Needed 1,200 times a year, this part closes the top of a spectrophotometer's monochromator box against light and comes off for alignment. Measured in mm from one corner of the box's 286×198 rim, which has R5 corners, M3 threads lie at (7, 7), (279, 7), (7, 191), (279, 191) and, on a partition, at (182, 102). A sheet of black foam, 3 thick, covers the whole rim and opening, and spacers of 6 diameter round the screws set it to 2; the part has to keep the foam squeezed between the screws, and light cable runs and a plug are taped to its top.

The lid presses on foam along its whole edge but is held at only five points, so stiffness decides its thickness. Between corner screws the long side spans 279 - 7 = 272 mm. A 4 mm sheet is (4/2)³ = 8 times as stiff as a 2 mm one, and at 286 x 198 x 4 mm x 2.7 g/cm³ it still weighs only 0.6 kg.

It stays flat. The spacers set its height and the foam makes the seal, so it needs no folded edge or step, and the smooth top takes the taped cables anywhere. Laser cutting from aluminium 5052 gives outline and holes in one operation, without tooling. Black anodising keeps its edges dark.

The outline follows the rim, with R5 corners. Holes of 3.6 mm leave 0.3 mm round each M3 screw, so that all five can be started. The fifth pulls the lid down on the partition, where light could otherwise cross from one side of the box to the other.

The model, in build123d:

```python
"""Box lid, its underside at z = 0. The rim's corner from which the brief measures lies at x = -32, y = 153."""

from build123d import *

GRATING = (35, 255)
BOX_X = (-32, 254)
BOX_Y = (153, 351)
BAFFLE_X = 150
BOX_LID_T = 4
BOX_SCREWS = [(x, y) for x in (BOX_X[0] + 7, BOX_X[1] - 7) for y in (BOX_Y[0] + 7, BOX_Y[1] - 7)] + [(BAFFLE_X, GRATING[1])]
CUT = Mode.SUBTRACT
UP = (Align.CENTER, Align.CENTER, Align.MIN)
FLIP = Rot(180, 0, 0)


def spots(points, z=0, on=(Location(),), flip=False):
    """Places at points, at height z, in each of the frames."""
    return [frame * Pos(*tuple(p)[:2], z) * (FLIP if flip else Pos()) for frame in on for p in points]


def block(x, y, z, mode=Mode.ADD):
    with Locations((min(x), min(y), min(z))):
        Box(*(abs(b - a) for a, b in (x, y, z)), align=Align.MIN, mode=mode)


def disc(d, z0, z1, points=((0, 0),), mode=Mode.ADD):
    with Locations(*spots(points, z0)):
        Cylinder(d / 2, z1 - z0, align=UP, mode=mode)


thick = BOX_LID_T
holes = 3.6

with BuildPart() as part:
    block(BOX_X, BOX_Y, (0, thick))
    fillet(part.edges().filter_by(Axis.Z), 5)
    disc(holes, 0, thick, BOX_SCREWS, CUT)

result = part.part
```
